Cables and hoses enter a robot's elbow box through a bought split entry frame. The plate that carries the frame is needed. Sizes are in mm from the frame's centre; minus is toward the box's front.

- The side opening to cover runs from -41 to +32 and is 64 high. A flat land 10 wide lies behind it.
- M3 threads for the plate lie at -32 and +36.5, each at ±25 in height. The rear pair is in the land. The front pair is in a tab of the box's sheet cover, which lies flush with the land and closes the front of the opening as far as -27.
- The frame is 54 wide and 64 high, with M3 screws at (±22, ±27), driven from outside. The inside cannot be reached then.
- Its seven cable ways lie within 17 sideways and 21 up and down.
- Plugs up to 32 × 19 must pass before the frame closes round the cables.
- Indoor use with oil mist; 400 a year.

Since the frame is fixed after the box is closed, its threads must already be in the plate. Four 4.2 mm holes take pressed-in M3 clinch nuts. That calls for soft sheet, and I use 2 mm DC01, laser-cut and painted.

The plate is 82 × 72 mm. It overlaps the opening by 4 mm above and below and by 9 mm at the back, and ends flush with the opening at the front. Four 3.4 mm holes take its own screws.

The window is 36 × 44 mm. That clears every cable way by 1 mm and lets the largest plug through with 2 mm each side. The frame still covers the edge by 9 to 10 mm all round. Corner radii of 6 mm leave 6.8 mm of sheet between window and nut holes, so pressing the nuts in does not distort the edge.

CAD program (build123d, mm):

```python
"""Gland plate, drawn in its place on the elbow: the entry frame's centre is at x = -76, z = 23, with z up and -x toward the box's front. The plate lies from y = 70 to its outside at y = 72."""

import math
from dataclasses import dataclass
from build123d import *

CUT = Mode.SUBTRACT
X = Vector(1, 0, 0)
Y = Vector(0, 1, 0)
PITCH = {3: 0.5, 4: 0.7, 5: 0.8, 6: 1.0, 8: 1.25, 10: 1.5, 12: 1.75, 16: 2.0}
CLEAR = {3: 3.4, 4: 4.5, 5: 5.5, 6: 6.6, 8: 9, 10: 11, 12: 13.5, 16: 17.5}
CLINCH = (4.2, 0.9, 6.3, 1.5)
DRILL_POINT = 140


def polar(r, angle, about=(0, 0)):
    return about[0] + r * math.cos(math.radians(angle)), about[1] + r * math.sin(math.radians(angle))


def corners(u, v, about=(0, 0)):
    return [(about[0] + a * u, about[1] + b * v) for a, b in ((1, 1), (-1, 1), (-1, -1), (1, -1))]


def near(y, x=0, z=0):
    """A face that looks toward -y; its spots are (x, z)."""
    return Plane((x, y, z), X, -Y)


def far(y, x=0, z=0):
    """A face that looks toward +y; its spots are (x, -z)."""
    return Plane((x, y, z), X, Y)


def flipped(spots):
    return [(u, -v) for u, v in spots]


@dataclass
class Holes:
    """Like holes in a face. kind: plain, tapped or reamed; sink: a counterbore (d, depth); above: metal over the face that it clears."""

    face: Plane
    spots: list
    d: float
    depth: float
    kind: str = "plain"
    blind: bool = False
    sink: tuple = (0, 0)
    above: float = 0
    fine: float = 0
    tip: float = DRILL_POINT

    @property
    def pitch(self):
        return self.fine or PITCH[self.d]

    @property
    def drill_d(self):
        return {"plain": self.d, "tapped": self.kind == "tapped" and round(self.d - self.pitch, 2), "reamed": round(self.d, 1) - (0.2 if self.d < 13 else 0.25)}[self.kind]

    @property
    def drill_depth(self):
        return self.depth + self.blind * {"plain": 0, "tapped": self.kind == "tapped" and 2 * self.pitch, "reamed": 1}[self.kind]

    @property
    def point(self):
        return self.drill_d / 2 / math.tan(math.radians(self.tip / 2))

    def seats(self, lift=0):
        return [self.face.location * Pos(u, v, lift - self.sink[1]) for u, v in self.spots]

    def threads(self):
        at = self.face.from_local_coords
        return [{"male": False, "d": self.d, "pitch": self.pitch, "from": list(at((u, v, 0))), "to": list(at((u, v, -self.depth)))} for u, v in self.spots]


def passing(face, spots, screw_d, depth, **more):
    return Holes(face, spots, CLEAR[screw_d], depth, **more)


BOX_SIDE = 70
SIDE_PLATE, SIDE_PLATE_AT, BOX_SHEET = (82, 72), (-76, 23), 2
SIDE_BACK_SPOTS, SIDE_FRONT_SPOTS = [(-39.5, -2), (-39.5, 48)], [(-108, -2), (-108, 48)]
SIDE_HOLES = [passing(near(-BOX_SIDE - BOX_SHEET), SIDE_BACK_SPOTS + SIDE_FRONT_SPOTS, 3, BOX_SHEET), passing(far(BOX_SIDE + BOX_SHEET), flipped(SIDE_BACK_SPOTS + SIDE_FRONT_SPOTS), 3, BOX_SHEET)]
ENTRY, ENTRY_AT, ENTRY_WINDOW = (54, 64, 16), (-76, 23), (36, 44, 6)
ENTRY_HOLES = passing(far(BOX_SIDE + BOX_SHEET + ENTRY[2], *ENTRY_AT), corners(22, 27), 3, ENTRY[2])
ENTRY_CLINCH_HOLES = Holes(far(BOX_SIDE + BOX_SHEET, *ENTRY_AT), ENTRY_HOLES.spots, CLINCH[0], BOX_SHEET)


def polygon(points, at=Plane.XY):
    return at * Face(Wire.make_polygon([(u, v, 0) for u, v in points]))


def hull(circles, inset=0, at=Plane.XY):
    """The outline round circles (u, v, r) that are listed anticlockwise."""
    circles = [(u, v, r - inset) for u, v, r in circles]
    pairs = list(zip(circles, circles[1:] + circles[:1]))
    normals = [math.degrees(math.atan2(b[1] - a[1], b[0] - a[0]) - math.acos((a[2] - b[2]) / math.dist(a[:2], b[:2]))) for a, b in pairs]
    edges = []
    for (a, b), here, then in zip(pairs, normals, normals[1:] + normals[:1]):
        edges.append(Edge.make_line(polar(a[2], here, a), polar(b[2], here, b)))
        edges.append(Edge.make_three_point_arc(*(polar(b[2], here + (then - here) % 360 * k / 2, b) for k in range(3))))
    return at * Face(Wire(edges))


def oblong(width, height, radius, about=(0, 0)):
    return [(*c, radius) for c in corners(width / 2 - radius, height / 2 - radius, about)]


def prism(face, way, mode=Mode.ADD):
    extrude(face, way.length, dir=way.normalized(), mode=mode)


def drill(*sets):
    for h in sets:
        r, top = h.d / 2, h.above + 0.01
        mouth = [(h.sink[0] / 2, top), (h.sink[0] / 2, -h.sink[1]), (r, -h.sink[1])] if h.sink[0] else [(r, top)]
        if not h.blind:
            end = [(r, -h.depth - 0.5), (0, -h.depth - 0.5)]
        else:
            pilot = [(h.drill_d / 2, -h.depth), (h.drill_d / 2, -h.drill_depth)] if h.kind != "plain" else []
            end = [(r, -h.depth), *pilot, (0, -h.drill_depth - h.point)]
        cutter = Solid.revolve(polygon([(0, top), *mouth, *end], Plane.XZ), 360, Axis.Z)
        add([h.face.location * Pos(u, v) * cutter for u, v in h.spots], mode=CUT)


def at(face, spot=(0, 0), lift=0, turn=0):
    return face.location * Pos(*spot, lift) * Rot(0, 0, turn)


face = near(BOX_SIDE)
with BuildPart() as part:
    prism(hull(oblong(*SIDE_PLATE, 2, SIDE_PLATE_AT), at=face), Y * BOX_SHEET)
    prism(hull(oblong(*ENTRY_WINDOW, ENTRY_AT), at=face), Y * BOX_SHEET, CUT)
    drill(SIDE_HOLES[1], ENTRY_CLINCH_HOLES)

result = part.part
```
